The fuse tube of an outdoor cutout stands on a sand-filled limiter, and crews part the two by hand to reload the tube or to replace a spent limiter. Design the nut that joins them.

Take heights from the limiter's mouth. The limiter has an outside thread, 45 mm × 2 mm pitch, from 0 down to −8. Its case has a shoulder at −23 and a wall 59 mm from the axis. The tube has a flange 39 mm across, from 0 to 6. The nut goes on over this flange from below. Afterwards a ring, 42.5 mm across, is glued on the flange; its top is at 10, and the nut presses there.

Keys line up the tube. If they miss their notches, the tube stands 10 mm too high, and the nut must then not catch.

A 200 N pull on the tube, 150 mm up, can bend the joint with 30 N m. It is live, in sun and rain for 30 years. We build 20,000 a year.

What's asked is a hand nut that passes a 39 mm flange, yet presses on a 42.5 mm ring. Its rim therefore opens to 39.6 mm, and the shoulder beneath has 1.4 mm of ring to bear on.

I mould it in flame-retardant, glass-filled polyester. It needs no protection from rust, and the thread comes from an unscrewing core.

The thread reaches 8 mm below the mouth, four turns. With the tube 10 mm too high, it stops 2 mm above the limiter's thread and can't catch, so a badly keyed tube is noticed at once.

Under 30 N m the flange tips on one edge and lifts the rim opposite, about 40 mm away: 30,000 / 40 = 750 N. The rim is 4 mm thick. Even if only a quarter of its circumference carries this, shear is 750 / (33 × 4) = 5.7 MPa.

The outside is 50 mm across and 30 mm high, with 60 flutes for a wet or gloved hand. An unthreaded skirt continues 8 mm below the thread.

CAD program (build123d, mm):

```python
"""Collar nut."""

from math import radians, tan
from build123d import *

MOUTH_Z = -51
FLANGE_D = 39
FLANGE_T = 3
NUT_D, NUT_Z, NUT_FLUTES = 50, (-67, -37), 60
NUT_THREAD = 45
THREAD_Z = MOUTH_Z - 8
RETAINER_D = 42.5
RETAINER_T = 4
RETAINER_Z = MOUTH_Z + 2 * FLANGE_T


def outline(corners):
    with BuildSketch() as sketch:
        Polygon(*[c[:2] for c in corners], align=None)
        for x, y, radius in (c for c in corners if len(c) > 2):
            fillet(sketch.vertices().sort_by_distance((x, y))[0], radius)
    return sketch.sketch.face()


def disc(x, y, d):
    return Face(Wire.make_circle(d / 2, Plane((x, y, 0))))


def spun(corners):
    """A body of revolution about z from corners (r, z)."""
    return Solid.revolve(Plane.XZ * outline(corners), 360, Axis.Z)


def raised(face, start, end, taper=0, edge=0):
    """A face in xy extruded from z = start to end, leaning in by taper, its last edge rounded."""
    body = Solid.extrude(face, (0, 0, abs(end - start)))
    if taper:
        body = body.draft(body.faces().sort_by(Axis.Z)[1:-1], Plane.XY, taper)
    if edge:
        body = body.fillet(edge, body.faces().sort_by(Axis.Z)[-1].edges())
    return Pos(0, 0, start) * (body if end > start else body.mirror(Plane.XY))


bottom, top = NUT_Z
lip, r, slope = RETAINER_Z + RETAINER_T, NUT_D / 2, tan(radians(0.6))
with BuildPart() as part:
    add(spun([(NUT_THREAD / 2, THREAD_Z), (NUT_THREAD / 2 + 0.2, THREAD_Z), (NUT_THREAD / 2 + 0.35, bottom), (r + 0.3, bottom), (r + 0.3 - (top - bottom) * slope, top, 1.5), (FLANGE_D / 2 + 0.4, top), (FLANGE_D / 2 + 0.3, lip),
              (RETAINER_D / 2 + 0.1, lip), (RETAINER_D / 2 + 0.2, MOUTH_Z + 1), (NUT_THREAD / 2, MOUTH_Z + 1)]))
    with PolarLocations(r + 0.55, NUT_FLUTES):
        add(raised(disc(0, 0, 1.5), bottom + 2, top, -0.6), mode=Mode.SUBTRACT)

result = part.part
```
